1. Purpose: connect a drone's landing leg to the skid under it. Datum: the skid's axis.
2. The skid is an 18 mm tube with a 0.8 mm wall. It bends most beside this joint, so it must run through whole and undrilled.
3. The leg is an 18 mm tube too, square to the skid, leaning 18.5° from plumb. Its end stands 11 mm from the datum.
4. A hard touchdown puts 310 N on the skid's rubber foot, 197 mm along from the leg.
5. The feet are 30 mm across, and nothing else may touch level ground.
6. A damaged leg is changed at the depot; the skid may stay fixed for good.
7. Mud, spray and washing. 480 a year.

Cutting or drilling the skid here would weaken it where 310 N bends it hardest. So it slides through a plain eye, 30 long and 18.05 in the bore, and is bonded. The eye is 21 outside, so on the 30 mm feet it stands 4.5 mm off the ground. With feet at the skid's ends only, a hard touchdown would bring it down: 310 N bends the free 182 mm of skid between eye and foot by 5.5 mm, and the skid's bend on the other side of the leg adds about 2.5. That would miss need 5 by about 3.5 mm. So a third foot is asked of the feet's designer, midway between the skid's two tees: 30 mm across like the others, 42 long, 18 in the bore, of 60 Shore A silicone. The tees stand 84 apart, so their eyes leave 54 mm for it. It holds the skid up beside the eyes, and only its rubber's squash lowers them. Even if it took both end feet's 620 N, that is 0.9 MPa on a patch of about 16 by 42 mm. At a modulus of 3.6 MPa, the 6 mm of rubber under the skid gives 1.5 on average and about 2.4 at the deepest, which leaves the eyes 2 mm off the ground. This foot is slit along its top and closed with silicone adhesive, so it can be fitted and replaced with the tees bonded on.

The leg must come out again, so it is clamped instead. Its socket runs from 11 to 47 mm above the skid's axis, which gives 36 mm of grip. A 1.2 mm saw slit opens one side, and two M3 screws, at 20 and 41, close it near both ends. The rib that carries them stands only at the screws. About 2 mm of metal separates the leg's seat from the skid's bore.

It is milled from 6061: the leg's socket first, standing, then the skid's eye and the clamp lugs from both sides. The lean needs no slanted cut, as the round skid lets the whole tee turn to its angle.

CAD program (build123d, mm):

```python
"""Skid tee."""

import math
from build123d import *

SLIP = 0.05
SLIT = 1.2
SAW_D = 40
LEG_D = 18
LEG_SLEEVE = 21
TEE_FLOOR = 11
LEG_RIB = 4.5
LEG_SCREW_X = 14.3
TEE_SCREWS = (20, 41)
TEE_SLIT = ((-24, 27), (-24, 70))
CUT = Mode.SUBTRACT
UP = (0, 0, 1)
DOWN = (0, 0, -1)
AFT = (0, 1, 0)
FORE = (0, -1, 0)
CLEAR = {2.5: 2.9, 3: 3.4, 4: 4.5, 5: 5.5}


def seat(at, way=UP):
    return Plane(at, z_dir=way).location


def rod(at, way, d, length, mode=Mode.ADD):
    with Locations(seat(at, way)):
        Cylinder(d / 2, length, align=(Align.CENTER, Align.CENTER, Align.MIN), mode=mode)


def hole(at, way, d, depth):
    rod(at, way, d, depth, CUT)


def lead_in(at, way, d, size=0.4):
    with Locations(seat(at, way)):
        Cone(d / 2 + size, d / 2, size, align=(Align.CENTER, Align.CENTER, Align.MIN), mode=CUT)


def block(x, y, z, mode=Mode.ADD):
    with Locations((min(x), min(y), min(z))):
        Box(abs(x[1] - x[0]), abs(y[1] - y[0]), abs(z[1] - z[0]), align=Align.MIN, mode=mode)


def patch(u, v, r=0, mode=Mode.ADD):
    """A rectangle in a sketch, by its two ranges."""
    with Locations(((u[0] + u[1]) / 2, (v[0] + v[1]) / 2)):
        size = abs(u[1] - u[0]), abs(v[1] - v[0])
        RectangleRounded(*size, r, mode=mode) if r else Rectangle(*size, mode=mode)


def collar(plane, d, half, span, r):
    """A sleeve's section with its clamp rib along the plane's x, blended for the cutter."""
    with BuildSketch(plane) as section:
        Circle(d / 2)
        patch(span, (-half, half))
        fillet([v for v in section.vertices() if abs(math.hypot(v.X, v.Y) - d / 2) < 1e-4 and abs(abs(v.Y) - half) < 1e-4], r)
    return section.sketch


def saw_cut(path):
    """The slit that a slitting saw leaves in the plane y = 0."""
    (u0, v0), (u1, v1) = path
    with BuildSketch(Plane.XZ) as cut:
        SlotCenterPoint(((u0 + u1) / 2, (v0 + v1) / 2), (u1, v1), SAW_D)
    extrude(cut.sketch, amount=SLIT / 2, both=True, mode=CUT)


def pinch_holes(x, z, half, d):
    """Clearance on the -y side of a slit, thread on the other."""
    hole((x, 0, z), FORE, CLEAR[d], half + 1)
    hole((x, 0, z), AFT, d, half + 1)


r, top, rib = LEG_SLEEVE / 2, 47, LEG_SCREW_X + 3.5
with BuildPart() as tee:
    extrude(collar(Plane.XY.offset(TEE_FLOOR), LEG_SLEEVE, LEG_RIB, (-rib, 0), 4.2), amount=top - TEE_FLOOR)
    with BuildSketch(Plane.XZ):  # the rib stands only at its two screws
        patch((-rib - 5, -r), (TEE_SCREWS[0] + 4.5, TEE_SCREWS[1] - 4.5), 3.2)
        patch((-rib - 5, -r), (0, TEE_SCREWS[0] - 4.5), 3.2)
    extrude(amount=r, both=True, mode=CUT)
    block((-r, r), (-r, r), (0, TEE_FLOOR))
    rod((0, -15, 0), AFT, LEG_SLEEVE, 30)
    hole((0, -15, 0), AFT, LEG_D + SLIP, 30)
    lead_in((0, -15, 0), AFT, LEG_D + SLIP, 0.3)
    hole((0, 0, TEE_FLOOR), UP, LEG_D + SLIP, top)
    lead_in((0, 0, top), DOWN, LEG_D + SLIP, 0.3)
    saw_cut(TEE_SLIT)
    for z in TEE_SCREWS:
        pinch_holes(-LEG_SCREW_X, z, LEG_RIB, 3)

result = tee.part
```
